- Mounts a NEMA 23 stepper motor on a planetary gearhead, with both shafts in line. Datum: the gearhead's rear face, x 0.
- Gearhead: pilot 25 x 3, four M3 threads on a circle of 31, at 45°.
- Motor: face at x 25, 57 square; pilot 38.1 x 1.6; four screws on a square of 47.14, put in from the motor's side.
- Between them turns a clamp collar, 23 across, from x 10 to 20. Its M3 screw sits at x 15, 8 beside the axis, and is tightened from above with a 2.5 mm key once the motor is on.
- The motor and what hangs on it weigh 1.5 kg, centred 60 behind its face. Torque is 2 N m.
- The motor reaches 60 °C.
- Quantity: 40 a year.

The two pilots decide how true the shafts run, so both are bored from the motor's side in one set-up: 25 through a floor 6 thick, then 38.1 for the rest of the length.

The larger bore also gives room for the work inside. M3 x 12 screws stand on the floor with 6 of thread in the gearhead; their heads end at x 9, just before the collar, and fit within the bore. The collar turns with 7.5 to spare all round.

The outside is a square of 62, with corners bevelled by 3.5. Four M4 threads in the corners take the motor. A 5.5 hole through the top, at x 15 and 8 beside the axis, lets the key reach the clamp screw.

It is milled from 6061, which is light at the far end of an overhanging train and conducts some of the motor's heat away.

The model, in CadQuery:

```python
"""Motor adapter. Takes the gearhead's pilot on one side and a NEMA 23 motor on the other."""

import math
import cadquery as cq

PITCH = {2: 0.4, 2.5: 0.45, 3: 0.5, 4: 0.7, 5: 0.8, 6: 1, 8: 1.25}
TAP_DRILL = {2: 1.6, 2.5: 2.05, 3: 2.5, 4: 3.3, 5: 4.2, 8: 6.8}
TAP_DEPTH = {2: 5, 2.5: 7, 3: 8, 4: 8.5, 5: 7.5, 8: 12}
CLEAR = {2: 2.4, 2.5: 2.9, 3: 3.4, 4: 4.5, 5: 5.5}
DRILL_POINT = 118
GEAR_REAR_PILOT_D = 25
GEAR_REAR_CIRCLE = 31
ADAPTER_W, ADAPTER_L, ADAPTER_CHAMFER = 62, 25, 3.5
ADAPTER_FLOOR = 6
KEY_HOLE_D, KEY_HOLE_AT = 5.5, (15, 8)
MOTOR_PILOT_D = 38.1
MOTOR_SQUARE = 47.14


def point_depth(d):
    return d / 2 / math.tan(math.radians(DRILL_POINT / 2))


def drill_depth(d):
    """A blind thread is drilled three pitches deeper than it is tapped."""
    return TAP_DEPTH[d] + 3 * PITCH[d]


def tapped_hole(d):
    core, depth, drilled = TAP_DRILL[d], TAP_DEPTH[d], drill_depth(d)
    return (
        cq.Workplane("XZ")
        .polyline([
            (0, 0),
            (d / 2, 0),
            (d / 2, -depth),
            (core / 2, -depth),
            (core / 2, -drilled),
            (0, -drilled - point_depth(core)),
        ])
        .close()
        .revolve(360, (0, 0), (0, 1))
        .val()
    )


gear_pilot = cq.Workplane("YZ").circle(GEAR_REAR_PILOT_D / 2).extrude(ADAPTER_FLOOR)
motor_pilot = (
    cq.Workplane("YZ", origin=(ADAPTER_FLOOR, 0, 0))
    .circle(MOTOR_PILOT_D / 2)
    .extrude(ADAPTER_L - ADAPTER_FLOOR)
)
gear_holes = (
    cq.Workplane("YZ")
    .polarArray(GEAR_REAR_CIRCLE / 2, 45, 360, 4)
    .circle(CLEAR[3] / 2)
    .extrude(ADAPTER_FLOOR)
)
motor_tap = tapped_hole(4)
motor_holes = (
    cq.Workplane("YZ", origin=(ADAPTER_L, 0, 0))
    .rarray(MOTOR_SQUARE, MOTOR_SQUARE, 2, 2)
    .eachpoint(lambda loc: motor_tap.moved(loc), useLocalCoordinates=True)
)
# A key reaches the shaft clamp through the top
key_hole = (
    cq.Workplane("XY")
    .center(*KEY_HOLE_AT)
    .circle(KEY_HOLE_D / 2)
    .extrude(ADAPTER_W / 2)
)

adapter = (
    cq.Workplane("YZ")
    .rect(ADAPTER_W, ADAPTER_W)
    .extrude(ADAPTER_L)
    .edges("|X")
    .chamfer(ADAPTER_CHAMFER)
    .cut(gear_pilot)
    .cut(motor_pilot)
    .cut(gear_holes)
    .cut(motor_holes)
    .cut(key_hole)
)

result = adapter
```
